In a robot's forearm, a small servo turns the hand through a shaft with its own bearings. A plate must carry the servo and join the bearing housing to the forearm. Datum: the wrist axis.
- Servo, on the elbow side: case 20 mm wide, four M2 threads at x = -7 and 22, y = ±8. Its horn is 16 mm across and stands 3 mm proud of the case; the hand's shaft is screwed to it.
- Housing, on the hand side: a tube of 36 mm stands on the plate.
- Four M3 screws, on 20 x 34 mm, run from the housing through the plate into four rods of the forearm.
- Load: 40 N across the hand, 108 mm beyond the plate; 1 N m of twist.
- The forearm's cover slides over it with a bore of 57 mm.
- 120 a year.

The side load makes 4.3 N m. It goes from the housing through the four long screws into the rods: 4.3 / (2 × 0.020) = 108 N each if it tilts the housing across the 20 mm, and 4.3 / (2 × 0.034) = 63 N across the 34 mm. The hand turns, so the load can also come askew, and the worst screw then takes √(108² + 63²) = 125 N. The plate is clamped between them and hardly bends, so a laser-cut disc of 5052 aluminium will do.

Its thickness comes from the servo: at 3 mm the horn's face ends flush with the plate, and the shaft can be seated there without a spacer. The centre hole is 16.5 mm, so the horn turns free.

The diameter of 54 mm leaves 2.4 mm of metal outside the servo's rear holes and passes the cover's bore. The holes for the M2 screws are 2.4 mm. The front two end up inside the housing's tube, so the servo is tightened on the plate before the housing goes on. The holes for the M3 screws are 3.4 mm. That play lets plate and servo line up with the shaft, which its bearings already hold, before the long screws are tightened.

The model, in build123d:

```python
"""Wrist plate."""

from build123d import *

CLEAR = {2: 2.4, 2.5: 2.9, 3: 3.4, 4: 4.5, 5: 5.5, 6: 6.6}
SERVO = {  # case: width, length, height, axis from the head; screw holes along and across; horn: diameter, height, bolt circle; thread
    "large": dict(w=33.5, l=58.5, h=44, head=13.75, along=(-10.5, 41.5), across=13.5, horn=26, rise=3, pcd=20, m=2.5),
    "medium": dict(w=28.5, l=46.5, h=34, head=11.25, along=(-8, 32), across=11, horn=20.5, rise=2, pcd=15, m=2.5),
    "small": dict(w=20, l=34, h=23, head=9.5, along=(-7, 22), across=8, horn=16, rise=3, pcd=11, m=2),
}
LARGE, MEDIUM, SMALL = SERVO.values()
FOOT_HOLES = (20, 34)
MOUNT_T = 3  # the plate's thickness, as much as the small servo's horn rises
WRIST_PLATE = 54


def grid(across, along, x=0, y=0):
    return [(x + u * across / 2, y + v * along / 2) for u in (1, -1) for v in (1, -1)]


def case_holes(size):
    return [(x, s * size["across"]) for x in size["along"] for s in (1, -1)]


with BuildPart() as plate:
    with BuildSketch():
        Circle(WRIST_PLATE / 2)
        for d, places in ((SMALL["horn"] + 0.5, [(0, 0)]), (CLEAR[2], case_holes(SMALL)), (CLEAR[3], grid(*FOOT_HOLES))):
            with Locations(*places):
                Circle(d / 2, mode=Mode.SUBTRACT)
    extrude(amount=MOUNT_T)

result = plate.part
```
